Two folding blades are carried on each motor of a small drone. Design the lower half of their carrier; a cap above it is the upper half. Heights are from the motor's top face.

- Motor: flat seat 16 mm across, a 3 mm shaft end standing 2 mm up, and two M2 threads 4.8 mm each side of the axis.
- Blade pins: 9.5 mm from the axis, square to the line of the threads. Each pin's 2.2 mm end passes through this part and is riveted to a head 3.6 mm wide and 0.7 mm high, which must not stand out below.
- Blade roots: 2.2 mm thick, 8.4 mm wide at the pin, their underside 2.5 mm up.
- The cap has a central block 10.2 mm wide whose underside is 1.4 mm up. The motor's screws clamp it.
- At 8,000 rpm each blade pulls outward with 105 N, half of it on this part.
- 24,000 a year, four to a drone.

The pull of the blades decides this part. It is injection moulded in PA6-GF30, strong and light on a spinning rotor.

In plan it is 28 x 15 mm, wide over the screws and narrowing to a rounded ear at each pin. The ears are 2.4 mm high, which leaves the blade 0.1 mm of play below. From underneath, a recess 0.8 mm deep takes each rivet head, so 1.6 mm of ear grips the pin's end. Half of 105 N on 2.2 x 1.6 mm is 15 MPa. Beyond the hole 3.4 mm of material remains.

Between the ears the top is sunk to a 1.4 mm web. This slot, 10.4 mm wide, takes the cap's block with 0.1 mm each side and keeps the two halves in line. Two 2.3 mm holes pass the motor's screws, and a 3.1 mm hole centres the hub on the shaft.

All faces draw along the rotor axis, so a plain two-part mould makes it.

The model, in CadQuery:

```python
"""Propeller hub."""

import cadquery as cq

CLEAR = 2.3
HUB_SCREW_Y, BLADE_PIVOT = 4.8, 9.5
HUB_EAR = 2.4
HUB_WEB = 1.4
HUB = [(5.1, -7.5), (14, -4.3), (14, 4.3), (5.1, 7.5)]
HUB_ROUNDS = (2, 4.2)
SPINE = (10.2, 14.6)  # the folded blades stop on it
RIVET, RIVET_HEAD = 2.2, (3.6, 0.7)  # the pin's end under its shoulder, riveted in a recess of the hub


def both(half):
    """The half of an outline at +x, and its mirror image."""
    return [*half, *((-x, y) for x, y in reversed(half))]


hub = (
    cq.Workplane("XY")
    .polyline(both(HUB))
    .close()
    .extrude(HUB_EAR)
    .edges("|Z")
    .edges("<Y or >Y")
    .fillet(HUB_ROUNDS[0])
    .edges("|Z")
    .edges("<X or >X")
    .fillet(HUB_ROUNDS[1])
)

hub = hub.cut(
    cq.Workplane("XY")
    .workplane(offset=HUB_WEB)
    .rect(SPINE[0] + 0.2, 18)
    .extrude(6 - HUB_WEB)
)

hub = (
    hub.faces("<Z")
    .workplane(origin=(0, 0, 0))
    .pushPoints([(0, -HUB_SCREW_Y), (0, HUB_SCREW_Y)])
    .hole(CLEAR)
    .pushPoints([(0, 0)])
    .hole(3.1)
    .pushPoints([(BLADE_PIVOT, 0), (-BLADE_PIVOT, 0)])
    .cboreHole(RIVET + 0.04, RIVET_HEAD[0] + 0.6, RIVET_HEAD[1] + 0.1)
)

result = hub
```
